Where a motor's coils turn round the lower end of its steel core, the wire would rub through on the core's edges. This part lies between them. Heights are measured down from the core's lower face, radii from the motor's axis.

- Core: bore 18.8 mm; six teeth 3.6 mm wide, 60° apart, with shoes 7.4 mm wide out to radius 10.3 mm. The slots' floors are flats at 14.9 mm, with corners at 15.9 mm.
- Coils: 0.67 mm enamelled wire, needle wound over this part. The end turns build up 3.6 mm on it and must stay off the rotor and the frame.
- Rotor: 18 mm across, turning at 13,000 rpm.
- Frame posts: inner faces 16 mm from the axis, at two opposite teeth.
- Fan: its top is 5.5 mm down.
- The winding runs hot, and a burnt coil must not set the part alight.
- Needed: 50,000 a year.

The part has to insulate, guide the wire and stay thin, because only 5.5 mm lies between the core and the fan. It is injection moulded in flame-retardant PA6 with 30 % glass, which gives all six teeth their walls in one shot.

A 0.8 mm flange follows the core's teeth and slots. With 3.6 mm of wire on it the winding reaches 4.4 mm, which leaves 1.1 mm to the fan.

Each tooth has two walls, 3.6 mm high and 0.8 mm thick. The inner one stands on the shoe from radius 9.5 to 10.3 mm, so it is 0.5 mm clear of the rotor and stops the turns beside it from slipping inward. The outer one starts at 14.9 mm, level with the slot's floor, and keeps the wire beside it off the frame. It ends at 15.7 mm, inside the posts' faces at 16 mm. The walls taper by 0.6° so that they leave the mould.

The walls are as high as the winding builds up. At 3 mm they would be too low: the winding's last 0.6 mm, about one layer of wire, would stand above them and could slip toward the rotor or the frame. At 3.6 mm they end level with the winding, 4.4 mm down, and the fan keeps its 1.1 mm.

CAD program (CadQuery, mm):

```python
"""End insulator."""

import math
import cadquery as cq

ROTOR_D = 18
AIR_GAP = 0.4
SLOT_R = 15.9
SLOT_FLAT = 14.9
TOOTH_W = 3.6
SHOE_R = 10.3
SHOE_W = 7.4
INSULATOR_T = 0.8
END_TURN = 3.6


def hexagon(radius, flat):
    """A round plate with six flats."""
    corners = cq.Workplane("XY").polygon(6, 2 * flat / math.cos(math.pi / 6)).extrude(INSULATOR_T)
    return cq.Workplane("XY").circle(radius).extrude(INSULATOR_T).intersect(corners)


def blocks(z, x0, x1, width, height, draft=0.0):
    """Six blocks, one on each tooth; they narrow by the draft."""
    return (
        cq.Workplane("XY", origin=(0, 0, z))
        .polarArray((x0 + x1) / 2, 30, 360, 6)
        .rect(x1 - x0, width)
        .extrude(height, taper=draft)
    )


def stator_slots():
    """The six slots and the bore."""
    return (
        hexagon(SLOT_R, SLOT_FLAT)
        .cut(blocks(0, 8, SLOT_R, TOOTH_W, INSULATOR_T))
        .cut(blocks(0, 8, SHOE_R, SHOE_W, INSULATOR_T))
        .union(cq.Workplane("XY").circle(ROTOR_D / 2 + AIR_GAP).extrude(INSULATOR_T))
    )


result = hexagon(SLOT_R + 1, SLOT_FLAT + INSULATOR_T).cut(stator_slots())
for r, w in ((SHOE_R - INSULATOR_T, 3.4), (SLOT_FLAT, 4.5)):
    result = result.union(blocks(INSULATOR_T, r, r + INSULATOR_T, 2 * w, END_TURN, 0.6))
```
